A rail on each side of a drone hangs its 52 L tank between the front and rear legs, which makes 200 a year. With the floor under the aircraft's middle as datum and y pointing aft, the tank's two M6 bosses face outward at x = 289, y = -170 and 40, z = 300; the other side mirrors this. The legs are 30 mm tubes that splay outward by 18.5° towards the floor, and M6 bolts cross them at y = ±334, where their inner sides lie at x = 301.5, z = 217. On one side a level sensor's lead comes out at y = 105, z = 288, and needs 25 mm. At full thrust the liquid loads each rail with 400 N downward, in spray and detergent.

The tank's side is upright and the legs lean by 18.5°, so the rail is a sheet with one bend of that angle: the lower strip lies flat to the legs, the upper web flat to the bosses. It is laser-cut from 3 mm 5052, which folds well and stands the wet.

The load acts almost in the sheet's own plane, over a height of about 120 mm, so thin sheet is stiff enough across the 667 mm between the legs. The strip is 710 mm long, to reach past both bolts; the web needs only 570 mm.

One rail serves both sides by a half turn. That puts the bosses at y = 170 and -40 for the second one, so there are holes at ±170 and ±40, and 34 mm openings at ±105 for the sensor's lead. Two more openings of that size lie at ±230.

The part in CadQuery (millimetres):

```python
"""Tank rail, drawn lying on its lower strip. The origin is at the bend, midway between the legs; x runs aft, y up the legs and z outward.
RAIL_PLANE is its place from the brief's datum, on the side where x is positive."""

import math
import cadquery as cq

CLEAR = {3: 3.4, 4: 4.5, 5: 5.5, 6: 6.6, 8: 9}


def polar(r, degrees):
    return r * math.cos(math.radians(degrees)), r * math.sin(math.radians(degrees))


def tan(degrees):
    return math.tan(math.radians(degrees))


ARMS = 8
ARM_Z = 615
HINGE_R = 298
AZIMUTHS = [360 / ARMS * (k + 0.5) for k in range(ARMS)]
FORK_H = 68
FORK_MID = -27
PLATE_T = 3
FLOOR_Z = ARM_Z - FORK_H / 2
LEG_D = 30
LEG_SPLAY = 18.5
FOOT_X = 385
FOOT_Y = 385
SADDLE_T = 6
BAR_Y = polar(HINGE_R + FORK_MID, AZIMUTHS[1])[1]
BAR_Z = FLOOR_Z - PLATE_T - SADDLE_T - LEG_D / 2
TANK_HALF = 286
INSERT_FLANGE = 3
RAIL_SCREW_Y = (-170, 40)
RAIL_SCREW_Z = 300
LEVEL_Y = 105
LEVEL_Z = 288
RAIL_T, RAIL_R, RAIL_HALF, RAIL_STRIP, RAIL_WEB_HALF, RAIL_WEB, RAIL_BOLT_DROP = 3, 4, 355, 48, 285, 72, 30
RAIL_X = TANK_HALF + INSERT_FLANGE + RAIL_T
RAIL_Z = LEG_D / 2 + (FOOT_X - LEG_D / 2 / math.cos(math.radians(LEG_SPLAY)) - RAIL_X) / tan(LEG_SPLAY)

RAIL_PLANE = (
    cq.Workplane(cq.Plane(origin=(RAIL_X, 0, RAIL_Z), xDir=(0, 1, 0), normal=(1, 0, tan(LEG_SPLAY))))
    .workplane(offset=-RAIL_T)
    .plane
)
RAIL_BOLT_Z = RAIL_PLANE.toWorldCoords((0, -RAIL_BOLT_DROP, RAIL_T + LEG_D / 2)).z
RAIL_BOLT_Y = FOOT_Y + (BAR_Y - FOOT_Y) * (RAIL_BOLT_Z - LEG_D / 2) / (BAR_Z - LEG_D / 2)
RAIL_EDGE = -RAIL_R * tan(LEG_SPLAY / 2)


def bend(radius, part):
    """A point on the bend, in the section's y and z from the edge of the strip."""
    y, z = polar(radius, LEG_SPLAY * part - 90)
    return y, RAIL_T + RAIL_R + z


strip = (
    cq.Workplane("XY", origin=(0, -RAIL_STRIP, 0))
    .box(2 * RAIL_HALF, RAIL_STRIP + RAIL_EDGE, RAIL_T, centered=(True, False, False))
    .edges("|Z")
    .fillet(8)
)

flange = (
    cq.Workplane("YZ", origin=(0, RAIL_EDGE, 0))
    .moveTo(*bend(RAIL_R, 0))
    .threePointArc(bend(RAIL_R, 0.5), bend(RAIL_R, 1))
    .line(*polar(RAIL_WEB, LEG_SPLAY))
    .line(*polar(RAIL_T, LEG_SPLAY - 90))
    .lineTo(*bend(RAIL_R + RAIL_T, 1))
    .threePointArc(bend(RAIL_R + RAIL_T, 0.5), bend(RAIL_R + RAIL_T, 0))
    .close()
    .extrude(RAIL_WEB_HALF, both=True)
)

bolt_holes = (
    cq.Workplane("XY")
    .pushPoints([(s * RAIL_BOLT_Y, -RAIL_BOLT_DROP) for s in (1, -1)])
    .circle(CLEAR[6] / 2)
    .extrude(RAIL_T)
)

# The tank's side, with x aft and y up from the brief's datum
across = polar(1, LEG_SPLAY)
tank_side = cq.Plane(
    origin=RAIL_PLANE.toLocalCoords(cq.Vector(TANK_HALF, 0, 0)),
    xDir=(1, 0, 0),
    normal=(0, -across[1], across[0]),
)
screw_holes = (
    cq.Workplane(tank_side)
    .pushPoints([(s * y, RAIL_SCREW_Z) for s in (1, -1) for y in RAIL_SCREW_Y])
    .circle(CLEAR[6] / 2)
    .extrude(10)
)
level_holes = (
    cq.Workplane(tank_side)
    .pushPoints([(s * y, LEVEL_Z) for s in (1, -1) for y in (LEVEL_Y, 230)])
    .circle(34 / 2)
    .extrude(10)
)

result = strip.union(flange).cut(bolt_holes).cut(screw_holes).cut(level_holes)
```
